- Needed: 320 a year, one on each propeller of a drone.
- It clamps the propeller's hub to the motor. The hub is carbon skin over a foam core, 34 mm across and 8 mm thick, with a 10 mm bore.
- Datum: the hub's outer face. The motor shaft fills the bore up to 1.5 mm below that face.
- Four M3 button-head screws on a 20 mm circle pass through washer and hub into the motor. Their heads are 5.7 mm across.
- Load: about 35 N of thrust, which pulls the hub against the washer on half of the motors, and 1.4 N m peak torque.
- It spins at up to 3,900 rpm, outdoors.

Four small screw heads would dent a foam-cored hub, so one plate spreads their clamping force. It is 28 mm across, which leaves 1.1 mm outside the heads and stays within the 34 mm hub.

The plate is 2.5 mm thick and turned from 6061 bar, since it spins and has to be round and balanced. A spigot below, 9.9 mm across and 1 mm long, drops into the hub's bore and centres the plate. The shaft ends 1.5 mm down, so 0.5 mm stays free and the plate clamps on the hub, never on the shaft.

Four 3.4 mm holes are drilled in a jig. There is a 5 mm hole through the middle. The top rim and the spigot's end have 0.3 mm chamfers, and the piece is tumbled and anodised for outdoor use.

The model, in FreeCAD:

```python
"""Propeller washer."""

import math
import FreeCAD as App
import Part
from FreeCAD import Vector

M3_CLEAR = 3.4
LEAD = 0.3  # lead-in chamfers
BEARING_BORE = 10
SHAFT_BORE = 5
PILOT_PLAY = 0.05
PROP_PCD = 20
WASHER_D, WASHER_T, WASHER_SPIGOT = 28, 2.5, 1


def polar(r, angle):
    return (r * math.cos(math.radians(angle)), r * math.sin(math.radians(angle)))


def circle_of(r, count, start=0):
    return [polar(r, start + 360 / count * k) for k in range(count)]


def hole(r, x=0, y=0):
    return Part.makeCylinder(r, WASHER_T + WASHER_SPIGOT + 2, Vector(x, y, -WASHER_SPIGOT - 1))


PROP_SCREWS = circle_of(PROP_PCD / 2, 4, 45)

washer = Part.makeCylinder(WASHER_D / 2, WASHER_T)
spigot = Part.makeCylinder(BEARING_BORE / 2 - PILOT_PLAY, WASHER_SPIGOT, Vector(0, 0, -WASHER_SPIGOT))
washer = washer.fuse(spigot).removeSplitter()
rims = [
    e for e in washer.Edges
    if abs(e.CenterOfMass.z + WASHER_SPIGOT) < 1e-4 or abs(e.CenterOfMass.z - WASHER_T) < 1e-4
]
washer = washer.makeChamfer(LEAD, rims)
washer = washer.cut(hole(SHAFT_BORE / 2))
for x, y in PROP_SCREWS:
    washer = washer.cut(hole(M3_CLEAR / 2, x, y))

result = washer
Part.show(result)
```
